Installers lay network cables on a steel rail behind a patch panel and lock them there by hand, two to each of these parts. The cables are 5.5 to 7.5 mm in diameter and run across the rail, about 17.8 mm apart. They must be held against a tug and be easy to release again without tools. Measured from the part's middle, the rail has two holes of 5.6 x 5.2 mm at 7 mm to either side and a slot of 2.4 x 5.2 mm between them, each longer along the rail for the holes and across it for the slot. The sheet is 1 mm thick plus paint. Neighbours repeat every 35.6 mm. The rail is 30.6 mm deep, with the holes 12.5 mm from its rear edge, and 29 mm is free above it. Cable weight is about 4 N per part. Indoors, 360,000 a year.

A strap that opens, closes and stays attached suggests a living hinge, so the part is moulded in polypropylene. At its thinnest line the hinge is 0.34 mm thick at the parting plane, and the draft on both faces thins it to 0.22 mm at the ring's outer end. That is still within the 0.2 to 0.5 mm usual for polypropylene, but near the lower limit. The mould opens along the cables. One ring, 7 mm wide, stands on each side of the parting plane.

Each ring has a fixed cradle of 8.8 mm bore and a strap with a thumb tab. Six undercut teeth, 0.7 mm high, catch in turn under a pawl beside the cradle. Cross ribs 0.3 mm high bite the jacket, and between them the ring locks at 7.2 mm down to 5.0 mm. A 7.5 mm cable is therefore squeezed slightly. Pushing the pawl outward releases the strap.

The base is 35.2 mm long, 0.4 mm short of the pitch, and 1.2 mm thick. Two barbed feet spring through the rail's holes and catch 1.3 mm below the base, which allows for paint. A 2 mm peg in the slot locates the clip along the rail. Grip on the jacket and release force are to be tested.

The model, in FreeCAD:

```python
"""Cable clip. Origin on the rail's deck; one ring stands before the parting plane y = 0 and one behind it."""

from math import cos, hypot, radians, sin, sqrt, tan
import FreeCAD as App
import Part
from FreeCAD import Vector

PLAY, CUT_PLAY = 0.2, 0.3  # usual, and where bends, welds or paint add their scatter
DRAFT = 0.5
TRAY_T = 1
CLIP_PITCH = 35.6
CLIP_BASE, RING_W, RING_BORE, RING_D, HINGE_T = 1.2, 7, 8.8, 11.2, 0.4
RING_XS, RING_Z = (-11, -11 + CLIP_PITCH / 2), 7.2
GRIP_W, GRIP_H = 0.8, 0.3  # cross ribs that bite the jacket
STRAP_ROOT = (-4.5, 1)
TOOTH_R, TOOTH_H, TOOTH_STEP, TOOTH_HOOK, TEETH = 11.2, 0.7, 5.6, 1.3, 6  # undercut ratchet; it locks on 7.2 to 5 between the ribs
FIRST_TOOTH, PAWL_AT = 6, -6  # degrees about the hinge
PAWL_X, PAWL_T, PAWL_TOP = 7.6, 1, (9.4, 5.2)
FOOT_X, FOOT_HOLE, PEG_W = 7, (5.6, 5.2), 2
LEAN = RING_W * tan(radians(DRAFT))  # what the draft takes off a wall over the ring's width


def polar(centre, radius, angle):
    return centre[0] + radius * cos(radians(angle)), centre[1] + radius * sin(radians(angle))


def beyond(a, b, t):
    """The point t times as far from a as b is, on the same line."""
    return a[0] + (b[0] - a[0]) * t, a[1] + (b[1] - a[1]) * t


def drafted(corners):
    """Prism with drafted walls: they lean in if the corners run counter-clockwise, out if clockwise."""
    low = [Vector(u, v, 0) for u, v in corners]
    high = []
    for i, corner in enumerate(low):
        a = (corner - low[i - 1]).normalize()
        b = (low[(i + 1) % len(low)] - corner).normalize()
        k = LEAN / (1 + a.dot(b))
        high.append(corner + Vector(-(a.y + b.y) * k, (a.x + b.x) * k, RING_W))
    outlines = [low, high] + [[low[i - 1], low[i], high[i], high[i - 1]] for i in range(len(low))]
    faces = [Part.Face(Part.makePolygon(o + o[:1])) for o in outlines]
    return Part.makeSolid(Part.Shell(faces))


def drafted_disc(centre, radius, lean):
    return Part.makeCone(radius, radius + lean, RING_W, Vector(*centre, 0))


def ring():
    """Cradle, toothed strap with thumb tab, and pawl, about the cable's middle."""
    bore, outer, axis, root = RING_BORE / 2, RING_D / 2, (0, 0), TOOTH_R - TOOTH_H
    teeth = [polar(STRAP_ROOT, r, FIRST_TOOTH + TOOTH_STEP * i - a) for i in range(TEETH) for r, a in ((TOOTH_R, 0), (root, TOOTH_HOOK))]
    tongue = [polar(STRAP_ROOT, r, FIRST_TOOTH + a) for r, a in ((root + 0.1, -5.5), (root - 0.8, -5.5), (root - 0.8, 10))]
    tip, face, back = [polar(STRAP_ROOT, root + h, PAWL_AT + a) for h, a in ((0, -TOOTH_HOOK), (1.5 * TOOTH_H, TOOTH_HOOK / 2), (2 * TOOTH_H, 1.8 * TOOTH_STEP))]

    # living hinge
    inner_a, inner_b = polar(axis, bore + HINGE_T, 176), polar(axis, bore + HINGE_T, 158)
    notch = drafted([beyond(inner_b, polar(axis, outer, 151), 3), inner_b, inner_a, beyond(inner_a, polar(axis, outer, 183), 3)])
    cradle = (
        drafted_disc(axis, outer, -LEAN)
        .common(drafted([(-9, -9), (-0.5, -9), (-0.5, 9), (-9, 9)]))
        .cut(notch)
    )

    # neck down to the base
    neck = drafted([(-2.5, -outer - 1), (2.5, -outer - 1), (2.5, -outer + 2), (-2.5, -outer + 2)])

    # the cradle thins towards its open end
    (sx, sy), (ex, ey) = polar(axis, bore + 0.7, -40), (0, -outer)
    chord = hypot(ex - sx, ey - sy)
    k = sqrt(outer**2 - chord**2 / 4) / chord
    centre = (sx + ex) / 2 + (ey - sy) * k, (sy + ey) / 2 - (ex - sx) * k
    lip = drafted_disc(centre, outer, -LEAN).common(
        drafted([polar(axis, 2, -40), (-1.5, -1.3), (-1.5, -8), polar(axis, 8, -40)])
    )

    # strap and thumb tab, carried on into the bore
    tab = (-0.4, 9.8)
    outline = [beyond(tab, polar(axis, outer, 100), 1.5), tab, (0.6, 9.8), (1.2, 7),
               polar(STRAP_ROOT, root - 0.5, FIRST_TOOTH + TOOTH_STEP * (TEETH - 0.5)),
               *teeth[::-1], *tongue, beyond(tongue[-1], polar(axis, bore, 52), 1.8)]
    strap = drafted(outline[::-1])

    # pawl, its foot sunk into the base
    (x, z), foot = PAWL_TOP, -outer - 0.5
    knee, heel = (PAWL_X + PAWL_T, 1), (PAWL_X, face[1])
    pawl = drafted([beyond(heel, (PAWL_X - 0.5, foot), 1.08), beyond(knee, (PAWL_X - 0.5 + PAWL_T, foot), 1.07), knee,
                    (x + PAWL_T / 2, z - 0.5), (x - PAWL_T / 2, z), back, tip, face, heel])

    return cradle.fuse(neck).fuse(lip).fuse(strap).cut(drafted_disc(axis, bore, LEAN)).fuse(pawl)


def grips():
    """A rib across the cradle and one across the strap"""
    ribs = []
    for start, end in (58, 145), (195, 312):
        a, b = [[Vector(*polar((0, 0), RING_BORE / 2 + h, t), 0) for t in (start, (start + end) / 2, end)] for h in (-GRIP_H, GRIP_H)]
        outline = Part.Wire([
            Part.Arc(a[0], a[1], a[2]).toShape(),
            Part.LineSegment(a[2], b[2]).toShape(),
            Part.Arc(b[2], b[1], b[0]).toShape(),
            Part.LineSegment(b[0], a[0]).toShape(),
        ])
        ribs.append(Part.Face(outline).extrude(Vector(0, 0, GRIP_W)))
    return ribs


def clip_half(x):
    """Base and one ring, drawn from the parting plane."""
    end = CLIP_PITCH / 2 - PLAY
    half = drafted([(-end, 0), (end, 0), (end, CLIP_BASE), (-end, CLIP_BASE)])
    for part in [ring()] + grips():
        half = half.fuse(part.translated(Vector(x, RING_Z, 0)))
    return half


hole, under = FOOT_HOLE[0] / 2, -TRAY_T - CUT_PLAY
wing = [(0.7, 0.5), (0.7, -6.3), (1.7, -6.3), (2, -0.9), (hole - 0.05, -0.9), (hole - 0.05, under), (hole + 0.5, under), (2.5, -6.3), (1.4, -7.6)]

# barbed feet and a locating peg
depth = FOOT_HOLE[1] / 2 - PLAY
outline = [Vector(u, -depth, v) for u, v in [(-u, v) for u, v in wing] + wing[::-1]]
foot = Part.Face(Part.makePolygon(outline + outline[:1])).extrude(Vector(0, 2 * depth, 0))
peg = Part.makeBox(PEG_W, 2 * depth, 0.5 - under, Vector(-PEG_W / 2, -depth, under))

result = (
    clip_half(RING_XS[0])
    .mirror(Vector(0, 0, 0), Vector(0, 0, 1))
    .fuse(clip_half(RING_XS[1]))
    .rotated(Vector(0, 0, 0), Vector(1, 0, 0), 90)
    .fuse(peg)
    .fuse(foot.translated(Vector(-FOOT_X, 0, 0)))
    .fuse(foot.translated(Vector(FOOT_X, 0, 0)))
    .removeSplitter()
)
Part.show(result)
```
